- Closes the lower end of a thermometer probe that dips into a stirred beaker. No liquid may reach the sensor inside.
- Datum: the square-cut lower end of the probe's sheath, a stainless 316 tube of 4 mm outside and 3 mm inside diameter.
- A thermistor 2.8 mm in diameter is later pushed down the tube until it rests on this part, then potted. It should sit close to the probe's end.
- The probe is lowered by hand through a 5.7 mm hole, so nothing may stand out beyond the tube's outside.
- The datum hangs 23.5 mm above the hot plate, over a stir bar 7.8 mm tall on the beaker's floor.
- The probe lies loose in its holder, so a push from below meets only its 0.2 N weight.
- Water and ethanol, up to 100 °C; rinsed and wiped after use.
- Yearly need: 4,000.

The joint has to stay tight in hot water and ethanol, so I weld the tip to the tube by laser rather than rely on glue. Stainless 316 matches the tube, and the seam joins like to like.

The tip is turned and parted from 4 mm bar. That is the tube's own outside diameter, so the two run flush through the holder's hole.

A plug 2.8 mm across and 2 mm long enters the 3 mm bore with 0.1 mm to spare all round. It centres the tip for welding and backs the seam. The thermistor rests on it, only 3 mm above the probe's end.

Below the tube there is a cap 1 mm thick. Its edge keeps the full 4 mm for the first 0.3 mm, which gives the weld metal on both sides of the seam. A 0.7 mm chamfer takes up the rest and helps the probe into its hole.

The model, in build123d:

```python
"""Probe tip."""

from build123d import *

SHEATH_D = 4
TIP_H = 1
TIP_D = 2.8
TIP_PLUG = 2


def turned(*points):
    """A solid of revolution from (r, z) corners; a third number rounds that corner."""
    with BuildPart() as part:
        with BuildSketch(Plane.XZ) as section:
            Polygon(*[p[:2] for p in points], align=None)
            for r, z, radius in (p for p in points if len(p) == 3):
                fillet(section.vertices().sort_by_distance((r, z, 0))[0], radius)
        revolve()
    return part.part


r, plug = SHEATH_D / 2, TIP_D / 2

result = turned((0, -TIP_H), (r - 0.7, -TIP_H), (r, 0.7 - TIP_H), (r, 0), (plug, 0), (plug, TIP_PLUG), (0, TIP_PLUG))
```
